The upper housing of a transport vehicle needs an upright wall along each long side. The two walls and a top plate are lifted on as one unit.

- The top plate is 4 mm steel with its underside 446 mm above the floor; the wall meets it under its edge, 410 mm from the vehicle's centre line.
- The door's top flange lies at height 277 to 280 and ends 1.5 mm short of the wall, so that the door comes off past it. No gap may be open below the wall.
- Removable end walls begin 471 mm from the vehicle's middle, both ways.
- A frame beam lies inside, its face at 400 mm. Padded M8 threads on it, at ±440 mm lengthwise and height 385, hold the unit; they scatter by 1 mm.
- The load is the top plate and a light bellows.
- 120 a year, indoors.

Nothing here asks for a bend. The top plate stiffens the upper edge, and the beam stands close behind. A flat sheet of 2 mm DC01 does it, laser-cut to 940 x 169 mm and about 2.5 kg in weight.

It runs from the top plate's underside down to height 277, level with the underside of the door's flange, so no gap is open below it. Beside it stays the door's slit of 1.5 mm, through which one can look in only from above. In length it stops 1 mm short of each end wall, which can then be taken off without touching it.

The two M8 screws pass through 10 mm holes. That is 1 mm of room all round for the welded frame, and saves drilling to suit each vehicle. At 2 mm the sheet leaves 8 mm to the beam for the pads. Wall and top are powder-coated together after welding.

The model, in CadQuery:

```python
"""Tier side. y is the height above the floor."""

import cadquery as cq

SKIN = 3
LEDGE_Z = 280
SEAM_Y = 470
DOOR_SCREW_Y = 440
TIER_Z = 450
TIER_WALL = 2
TIER_TOP = 4
TIER_SCREW_Z = 385
COVER_HOLE = 10
WALL_TOP = LEDGE_Z - SKIN

result = (
    cq.Workplane("XY")
    .center(0, (TIER_Z - TIER_TOP + WALL_TOP) / 2)
    .rect(2 * SEAM_Y, TIER_Z - TIER_TOP - WALL_TOP)
    .extrude(-TIER_WALL)
    .cut(
        cq.Workplane("XY")
        .pushPoints([(-DOOR_SCREW_Y, TIER_SCREW_Z), (DOOR_SCREW_Y, TIER_SCREW_Z)])
        .circle(COVER_HOLE / 2)
        .extrude(-TIER_WALL)
    )
)
```
